- Job: one of two crossed levers of a hand punch, with a handle, the pivot housing and the jaw that carries the dies.
- Datum: pivot centre; x to the nose, z up, jaws shut.
- The other lever, 8.5 mm wide, passes through on a 3.46 mm tongue. Its heel must be stopped at 16° open.
- Pivot pin, 8.5 mm long: 3.97 mm, a drill-point shoulder 6.7 mm deep, 2.95 mm tail; flush 90° heads, 5 and 4.2 mm across.
- On a flat at z = −5.8: M2.5 screw at x = 25.7; 2 mm ball on a coil, floor 4.1 mm down, at x = 34; M3 screw at x = 39, holding an 18 mm disc; 1.6 mm slugs fall at x = 45.5. Screws reach up to 4.5 mm.
- Loads: 300 N at x = −85; 560 N down at x = 45.5.
- Damp hands and leather.
- 4,000 a year.

The piece combines a shaped grip with a highly stressed jaw in damp use, so I forge it in 420 stainless, mill the head and harden it to 46 HRC. At 4,000 a year the dies pay.

A 3.5 mm slot through the 8.5 mm head leaves two 2.5 mm cheeks. The other lever is wider than the slot, so the cheeks are spread hot while soft and pressed shut on its tongue. A 36 mm saw cuts from both edges, and the end of the upper cut is the ledge that stops the heel.

The jaw is weakest at the M2.5 hole, where it is 5.1 mm deep with 6 mm of width left. There 560 × 19.8 = 11,100 N mm gives about 430 MPa, against a yield near 1,250 MPa. Both screw holes go right through; the ball's hole is blind, with 0.9 mm of floor. The slug passage is 2.5 mm, wider than anything that falls into it.

The handle is flat inside and domed outside for the palm.

The model, in FreeCAD:

```python
"""Outer member. Upper handle, box and lower jaw."""

import FreeCAD as App
import Part
from FreeCAD import Vector
from math import pi, radians, sin, tan

REACH = 45.5                   # pivot to punch
WIDTH = 8.5                    # over the box and the jaws
BOX = 6.7                      # half the height of the box
EDGE = 0.3                     # the heads' polished edges are chamfers
NOSE_BULGE, NOSE_R = 1.7, 2
SLOT = 3.5
SAW_D, UPPER_CUT, LOWER_CUT = 36, (6, 12.8), ((-9.6, -15.5), (-4, -15.5))
PIVOT_HOLE, PIVOT_HEAD, PIVOT_DEPTH, TAIL_HOLE, TAIL_HEAD = 4, 5, 6.7, 3, 4.2
DRILL_POINT = tan(radians(31))   # height of a drill's cone for each mm of radius
CROTCH, KNEE, RISE = -17.2, -42, tan(radians(30))


def on_flat(x, radius=0):
    """The corner at x on the rising part of the handle's flat inner face."""
    return x, (CROTCH - x) * RISE, radius


INSIDE = [on_flat(CROTCH, 6), on_flat(KNEE, 12), (-101, 17.8, 10), (-113, 13, 0)]
SECTIONS = [(-22, 6.1, 8.6, 8.3), (-27, 8.2, 11.6, 9.1), (-32, 10.2, 14.7, 9.9), (-37, 12.4, 17.5, 10.8),
            (-42, 14.7, 19.4, 11.6), (-47, 15.4, 20.1, 12), (-54, 15.8, 20.5, 12.4), (-64, 16.3, 21, 12.6), (-76, 17, 21.6, 12.8),
            (-87, 17.6, 22.1, 12.6), (-95, 18, 21.9, 12.2), (-100, 18.1, 21.4, 11.6), (-104, 17.2, 20.1, 10.2),
            (-107, 16, 18.4, 8.2), (-109, 15.2, 17, 6), (-110.4, 14.6, 15.8, 3.4), (-111, 14.4, 15, 1.2)]
BELLY = 2.2                    # forged underside, which the flat cuts away
OVAL = 0.55                    # fullness of the dome; it fills out to blend into the square head
BLEND = [(-17.5, 3.6, 8.2, 1.15), (-19.5, 4.8, 8.2, 0.8)]   # sections there (x, z of the widest line, width, fullness)
ROOT_X, BACK_X = -21.5, -17.9  # the head's slanted rear end
SEAT, CHIN, LOWER_NOSE = -5.8, -10.6, 48.3     # top, underside and end of the lower jaw
OUTER = [on_flat(ROOT_X), (BACK_X, BOX, 0), (10.6, BOX, 0), (16.2, -0.5, 0), (18.6, SEAT, 6), (LOWER_NOSE, SEAT, 0), (LOWER_NOSE, CHIN, 0),
         (14.5, -11, 2), (10.8, -BOX, 5), (-11.7, -BOX, 0), INSIDE[0]]
SLUG_D = 2.5                   # slug passage under the working die
BROW = 11.6
DIE_CIRCLE = 6.5
DISC_X = REACH - DIE_CIRCLE
BALL_HOLE = 2.05
BALL_DEPTH = 4.1
DETENT_CIRCLE = 5
BALL_X = DISC_X - DETENT_CIRCLE
SPRING_SCREW_X = 25.7
DISC_THREAD = 3
SPRING_THREAD = 2.5


def prism(curves, direction):
    """The closed profile of these curves, extruded."""
    return Part.Face(Part.Wire([c.toShape() for c in curves])).extrude(direction)


def outline(corners, width):
    """A plate through corners (x, z, radius), the first of them sharp, centred on the XZ plane."""
    points = [Vector(x, -width / 2, z) for x, z, _ in corners]
    curves = []
    here = points[0]
    for i in range(1, len(corners)):
        corner, radius = points[i], corners[i][2]
        if not radius:
            curves.append(Part.LineSegment(here, corner))
            here = corner
            continue
        back = (points[i - 1] - corner).normalize()
        ahead = (points[(i + 1) % len(points)] - corner).normalize()
        half = back.getAngle(ahead) / 2
        start = corner + back * (radius / tan(half))
        middle = corner + (back + ahead).normalize() * (radius / sin(half) - radius)
        end = corner + ahead * (radius / tan(half))
        curves += [Part.LineSegment(here, start), Part.Arc(start, middle, end)]
        here = end
    curves.append(Part.LineSegment(here, points[0]))
    return prism(curves, Vector(0, width, 0))


def bezier(*poles):
    curve = Part.BezierCurve()
    curve.setPoles(list(poles))
    return curve


def forged_handle(back):
    """The upper handle, domed on both sides, for a head whose back stands at z = back."""
    rows = [(x, widest, max(back - 0.1, widest + 2.3), width, full) for x, widest, width, full in BLEND]
    wires = []
    for x, widest, crown, width, full in rows + [(*row, OVAL) for row in SECTIONS]:
        belly = BELLY + 1.5 * max(0, widest - on_flat(x)[1])
        y, shoulder = width / 2, widest + full * (crown - widest)
        centre, top = Vector(x, 0, widest), Vector(x, 0, widest + belly)
        # an ellipse is given by its major axis first
        if y >= belly:
            underside = Part.ArcOfEllipse(Part.Ellipse(Vector(x, y, widest), top, centre), pi, 2 * pi)
        else:
            underside = Part.ArcOfEllipse(Part.Ellipse(top, Vector(x, -y, widest), centre), pi / 2, 3 * pi / 2)
        curves = [
            bezier(Vector(x, y, widest), Vector(x, y, shoulder), Vector(x, full * y, crown), Vector(x, 0, crown)),
            bezier(Vector(x, 0, crown), Vector(x, -full * y, crown), Vector(x, -y, shoulder), Vector(x, -y, widest)),
            underside,
        ]
        wires.append(Part.Wire([c.toShape() for c in curves]))
    return Part.makeLoft(wires, True, False, False, 8)


def flat_handle(back):
    """The upper handle with its flat inner face; it ends just inside the head."""
    below = [(CROTCH, back, 0), on_flat(ROOT_X + 1), *INSIDE[1:], (INSIDE[-1][0], -BOX, 0), (CROTCH, -BOX, 0)]
    return forged_handle(back).cut(outline(below, 2 * WIDTH))


def nose_plan(nose):
    """A jaw's end from above: a bow with rounded corners."""
    z = -2 * BROW
    right, left = Vector(nose - NOSE_BULGE, -WIDTH / 2, z), Vector(nose - NOSE_BULGE, WIDTH / 2, z)
    rear_left, rear_right = Vector(-REACH, WIDTH / 2, z), Vector(-REACH, -WIDTH / 2, z)
    plan = prism([
        Part.Arc(right, Vector(nose, 0, z), left),
        Part.LineSegment(left, rear_left),
        Part.LineSegment(rear_left, rear_right),
        Part.LineSegment(rear_right, right),
    ], Vector(0, 0, 4 * BROW))
    corners = [e for e in plan.Edges if e.BoundBox.ZLength > BROW and e.BoundBox.XMin > 0]
    return plan.makeFillet(NOSE_R, corners)


def head(corners, nose):
    """A flat-sided head with broken edges and a rounded nose."""
    plate = outline([(x + NOSE_R * (x == nose), z, r) for x, z, r in corners], WIDTH)
    rims = [e for e in plate.Edges if e.BoundBox.YLength < EDGE]
    return plate.makeChamfer(EDGE, rims).common(nose_plan(nose))


(cut_start, cut_z), (cut_end, _) = LOWER_CUT
saw_r = SAW_D / 2
upper_cut = Part.makeCylinder(saw_r, SLOT, Vector(UPPER_CUT[0], -SLOT / 2, UPPER_CUT[1]), Vector(0, 1, 0))
start_top, end_top = Vector(cut_start, -SLOT / 2, cut_z + saw_r), Vector(cut_end, -SLOT / 2, cut_z + saw_r)
start_low, end_low = Vector(cut_start, -SLOT / 2, cut_z - saw_r), Vector(cut_end, -SLOT / 2, cut_z - saw_r)
lower_cut = prism([
    Part.LineSegment(start_top, end_top),
    Part.Arc(end_top, Vector(cut_end + saw_r, -SLOT / 2, cut_z), end_low),
    Part.LineSegment(end_low, start_low),
    Part.Arc(start_low, Vector(cut_start - saw_r, -SLOT / 2, cut_z), start_top),
], Vector(0, SLOT, 0))
saw_cuts = upper_cut.fuse(lower_cut)

inward, outward = Vector(0, 1, 0), Vector(0, -1, 0)
front, rear = Vector(0, -WIDTH / 2, 0), Vector(0, WIDTH / 2, 0)
pivot_hole = Part.makeCylinder(PIVOT_HOLE / 2, PIVOT_DEPTH, front, inward).fuse(
    Part.makeCone(PIVOT_HEAD / 2, 0, PIVOT_HEAD / 2, front, inward))
drill_point = Part.makeCone(
    PIVOT_HOLE / 2, 0, PIVOT_HOLE / 2 * DRILL_POINT,
    Vector(0, PIVOT_DEPTH - WIDTH / 2, 0), inward,
)
tail_hole = Part.makeCylinder(TAIL_HOLE / 2, WIDTH / 2, rear, outward).fuse(
    Part.makeCone(TAIL_HEAD / 2, 0, TAIL_HEAD / 2, rear, outward))

part = head(OUTER, LOWER_NOSE).fuse(flat_handle(BOX)).removeSplitter()
for tool in (saw_cuts, pivot_hole, drill_point, tail_hole):
    part = part.cut(tool)
for x, d, depth in ((SPRING_SCREW_X, SPRING_THREAD, BOX), (BALL_X, BALL_HOLE, BALL_DEPTH),
                    (DISC_X, DISC_THREAD, BOX), (REACH, SLUG_D, BOX)):
    part = part.cut(Part.makeCylinder(d / 2, depth, Vector(x, 0, SEAT), Vector(0, 0, -1)))

result = part.removeSplitter()
Part.show(result)
```
